- The lug joins a drive link to the carriage of a vacuum gate valve. It also holds the upper end of the gate's spring and stops the gate when that folds back.
- Datum: the axis of the link pin.
- Link: its fork has a 13.8 mm slot and a round end of 12 mm radius. The 12 mm pin runs in a dry bush, 14 mm outside and 12 mm long. The link leans 21 degrees from vertical when shut and 51 degrees when open.
- Carriage: a pocket 76 × 30.1 × 3 mm, centred 31 mm below the datum, with its floor 19 mm behind. Two M8 screws, 46 mm apart, come from the rear and reach 14 mm in.
- Spring: 36 mm across, upright, 11 mm ahead of the datum, its end 42 mm below.
- Gate: its flat back must stop 31.9 mm ahead.
- Load: 4 kN vertically, with 1.5 kN sideways from the link's lean.
- 1e-8 mbar, no trapped gas, 150 °C. Yearly need: 60.

Link, spring and gate all meet the carriage near one point, so one block serves all three. It is milled from 304L bar, which keeps the eye, the stop face and the mounting face true to each other.

**Eye.** It is 12 mm thick and 24 mm across, with a 14 mm bore for the bush. The block starts 16 mm below the pin, which leaves 4 mm to the fork's round end as the link swings. At the foot of this neck the stress is 4,000 / (24 × 12) + 1,500 × 16 / (12 × 24² / 6) = 35 MPa, before counting the 10 mm fillets that widen it.

**Block.** It is 60 mm wide, 30 mm high and 50.9 mm deep, from the pocket's floor to the gate's stop. It fits the pocket with 0.1 mm of play. The pocket's edge therefore takes the vertical load: 4,000 / (60 × 3) = 22 MPa.

**Spring cup.** 37 mm across and 4 mm deep, it keeps the 36 mm spring in place.

**Threads.** M8, 17 mm deep. Their core holes run on through the block, so no gas is trapped behind the screws.

The part in CadQuery (millimetres):

```python
"""Link lug. Takes the drive link and the spring's upper end; its front face stops the folding gate."""

import cadquery as cq

SEAT_RISE = 3
CAVITY = 110
BUSH_OD = 14
EYE_T = 12
FORK = 24
GATE_WEB = 16
GATE_GAP = 0.1
LIFT = 4
BACK_Y = 16
LUG_NECK = 16
LUG_H = 30
LUG_R = 10
LUG_TAP = 17
BLOCK_W = 60
BLOCK_SCREWS = 46
KEY_DEPTH = 3
SPRING_Y = -11
CUP_D = 37
CUP_DEPTH = 4
GATE_Y = SEAT_RISE + GATE_GAP - CAVITY / 2
LUG_FRONT, LUG_BACK = GATE_Y + GATE_WEB + LIFT, BACK_Y + KEY_DEPTH

block = cq.Workplane("XY", origin=(0, LUG_FRONT, -LUG_NECK - LUG_H)).box(
    BLOCK_W, LUG_BACK - LUG_FRONT, LUG_H, centered=(True, False, False)
)

eye = (
    cq.Workplane("XZ")
    .moveTo(-BLOCK_W / 2, -LUG_NECK - LUG_H)
    .lineTo(BLOCK_W / 2, -LUG_NECK - LUG_H)
    .lineTo(BLOCK_W / 2, -LUG_NECK)
    .lineTo(FORK / 2 + LUG_R, -LUG_NECK)
    .tangentArcPoint((FORK / 2, -LUG_NECK + LUG_R), relative=False)
    .lineTo(FORK / 2, 0)
    .threePointArc((0, FORK / 2), (-FORK / 2, 0))
    .lineTo(-FORK / 2, -LUG_NECK + LUG_R)
    .tangentArcPoint((-FORK / 2 - LUG_R, -LUG_NECK), relative=False)
    .lineTo(-BLOCK_W / 2, -LUG_NECK)
    .close()
    .moveTo(0, 0)
    .circle(BUSH_OD / 2)
    .extrude(EYE_T / 2, both=True)
)

lug = (
    block.union(eye)
    .copyWorkplane(cq.Workplane("ZX", origin=(0, LUG_BACK, -LUG_NECK - LUG_H / 2)))
    .pushPoints([(0, -BLOCK_SCREWS / 2), (0, BLOCK_SCREWS / 2)])
    .cboreHole(6.8, 8, LUG_TAP)  # M8; the core hole goes through as a vent
)

spring_cup = (
    cq.Workplane("XY", origin=(0, SPRING_Y, -LUG_NECK - LUG_H))
    .circle(CUP_D / 2)
    .extrude(CUP_DEPTH)
)

result = lug.cut(spring_cup)
```
